Where the breaker hammer's chisel leaves the hammer, something replaceable has to guide it. The chisel is 100 mm in diameter and slides 50 mm. Datum is the underside of the hammer's front head. Upward, the head is bored 125 mm for 90 mm, with a 1 mm chamfer at the mouth, ending at a step. Downward, a soft ring 70 mm thick with a 150 mm hole lies between head and housing floor, which has the same hole; the hammer bounces on it and must not bind there. A 16 mm cross pin through the head, its axis 67 mm from the chisel's and 58.5 mm up, is there to retain your part. With the chisel hanging, a second guide holds it up to 357 mm above the housing floor. Raking puts 8 kN sideways on the chisel's point, 1,067 mm below that height. Rock dust and grease everywhere. Forty a year, plus spares.

The side force works like a lever on the two guides. If guiding began at the floor, the lower one would carry 8 x 1,067 / 357 = 24 kN; if it began only at the head, 70 mm higher, 8 x 1,067 / 287 = 30 kN. So the bush reaches down through the soft ring.

That nose is 140 mm in diameter and 70 mm long, with 5 mm of room all round for the bouncing. Its shoulder seats against the head. Above it, 89 mm is ground for a press fit in the 125 mm bore. With the bore's full depth of 90 mm, the bush's end could strike the step before the shoulder seats; 89 mm leaves a gap of 1 mm there.

The bore is 101 mm, 1 mm over the chisel, so that grease and grit can pass. A groove 17 mm wide, cut to 117 mm, takes the cross pin, which then holds the bush if the fit works loose.

It is turned from 42CrMo4 hollow bar, hardened against the grit and ground. The inside corners are eased so that no quench crack starts there.

CAD program (OpenSCAD, mm):

```openscad
// Tool bush.

$fn = 192;

ROOT = 0.8;
PRESS = 0.09;
TOOL_D = 100;
TOOL_BUSH = [125, TOOL_D + 1, 89];  // 1 shorter than the head's bore is deep, so that the shoulder seats first
SET_GROOVE = [117, 50, 17];
BUSH_NOSE = [140, 70];  // the nose reaches down through the soft ring; with the second guide, the bush guides the hanging chisel over 3.6 diameters

NOSE_CHAMFER = 4;
TOP_CHAMFER = 2;
BORE_CHAMFER = 3;

// A round piece along z from its outer and inner line of [diameter, z].
module turned(outside, inside) {
    rotate_extrude()
        polygon([
            for (p = outside) [p[0] / 2, p[1]],
            for (i = [len(inside) - 1 : -1 : 0]) [inside[i][0] / 2, inside[i][1]]
        ]);
}

module tool_bush() {
    nose_d = BUSH_NOSE[0];
    bottom = -BUSH_NOSE[1];
    body_d = TOOL_BUSH[0] + PRESS;
    bore_d = TOOL_BUSH[1];
    top = TOOL_BUSH[2];
    groove_d = SET_GROOVE[0];
    groove_start = SET_GROOVE[1];
    groove_end = groove_start + SET_GROOVE[2];

    // the inside corner of each shoulder is eased, so that the quench starts no crack there
    turned(
        outside = [
            [nose_d - 2 * NOSE_CHAMFER, bottom],
            [nose_d, bottom + NOSE_CHAMFER],
            [nose_d, 0],
            [body_d + 2 * ROOT, 0],
            [body_d, ROOT],
            [body_d, groove_start],
            [groove_d + 2 * ROOT, groove_start],
            [groove_d, groove_start + ROOT],
            [groove_d, groove_end - ROOT],
            [groove_d + 2 * ROOT, groove_end],
            [body_d, groove_end],
            [body_d, top - TOP_CHAMFER],
            [body_d - 2 * TOP_CHAMFER, top]
        ],
        inside = [
            [bore_d + 2 * BORE_CHAMFER, bottom],
            [bore_d, bottom + BORE_CHAMFER],
            [bore_d, top - BORE_CHAMFER],
            [bore_d + 2 * BORE_CHAMFER, top]
        ]
    );
}

tool_bush();
```
